A small chain turns this shaft at about 58 rpm so that a sensor can count a door's travel. Take the midpoint between its two plastic bushes as datum. The bushes have 12.03 mm bores, and their flanges' outer faces are 80 mm to either side; the shaft must not wander endways. A sensor with a 12 mm hollow shaft is clamped by a set screw 44 mm to the left. A sprocket with a 12 mm D-shaped bore, its flat 4.53 mm from the centre, occupies 90.6 to 107.4 mm on the right and is held by another set screw. The shaft goes in from the right after the bushes and sensor are in place. The torque is only the sensor's drag, indoors in some dust. We need 2,000 a year.

With almost no torque to carry, ease of machining decides the material: free-cutting 11SMnPb30 bar, turned, ground and zinc plated.

The shaft has to pass through two bushes and a sensor from one end, so it keeps one diameter, 11.95 mm, over its whole 206 mm. That leaves 0.08 mm of play in the bushes. Shoulders would block its way, so two E-rings hold it instead, in 10 mm grooves just outside the bushes' flanges. The grooves are 1.5 mm wide for 1.2 mm rings and begin 0.3 mm from the flanges, so the shaft floats but cannot bind.

On the right a flat, 4.5 mm from the centre, runs from 88 mm to the end at 120 mm. It takes the drive from the sprocket's D-bore, gives its set screw a square seat, and starts before the sprocket, which can therefore be moved a little to line up the chain. The ends have 0.8 mm chamfers to lead into the bushes.

The part in FreeCAD (millimetres):

```python
"""Limit shaft."""

import FreeCAD as App
import Part
from FreeCAD import Vector

E_RING_10, E_GROOVE = (10, 1.2, 20), 1.5  # DIN 6799: groove, thickness, outside; the groove's width
CHAMFER = 0.8
LIMIT_D, LIMIT_FROM, LIMIT_TO, LIMIT_FLAT, LIMIT_FLAT_FROM = 11.95, -86, 120, 4.5, 88
LIMIT_BUSH = (12.03, 14, 9, 20, 1)  # bore, outside, length, flange, its thickness; an E-ring keeps each in
LIMIT_HALF = 79
LIMIT_RING_X = LIMIT_HALF + LIMIT_BUSH[4] + 0.3


def ring(bore, outside, start, length):
    base = Vector(0, 0, start)
    return Part.makeCylinder(outside / 2, length, base).cut(Part.makeCylinder(bore / 2, length, base))


limit = Part.makeCylinder(LIMIT_D / 2, LIMIT_TO - LIMIT_FROM, Vector(0, 0, LIMIT_FROM))
limit = limit.makeChamfer(CHAMFER, [e for e in limit.Edges if isinstance(e.Curve, Part.Circle)])

for z in (LIMIT_RING_X, -LIMIT_RING_X - E_GROOVE):
    limit = limit.cut(ring(E_RING_10[0], 20, z, E_GROOVE))

flat = Part.makeBox(
    LIMIT_D - LIMIT_FLAT, 2 * LIMIT_D, LIMIT_TO - LIMIT_FLAT_FROM, Vector(-LIMIT_D, -LIMIT_D, LIMIT_FLAT_FROM)
)

result = limit.cut(flat)
Part.show(result)
```
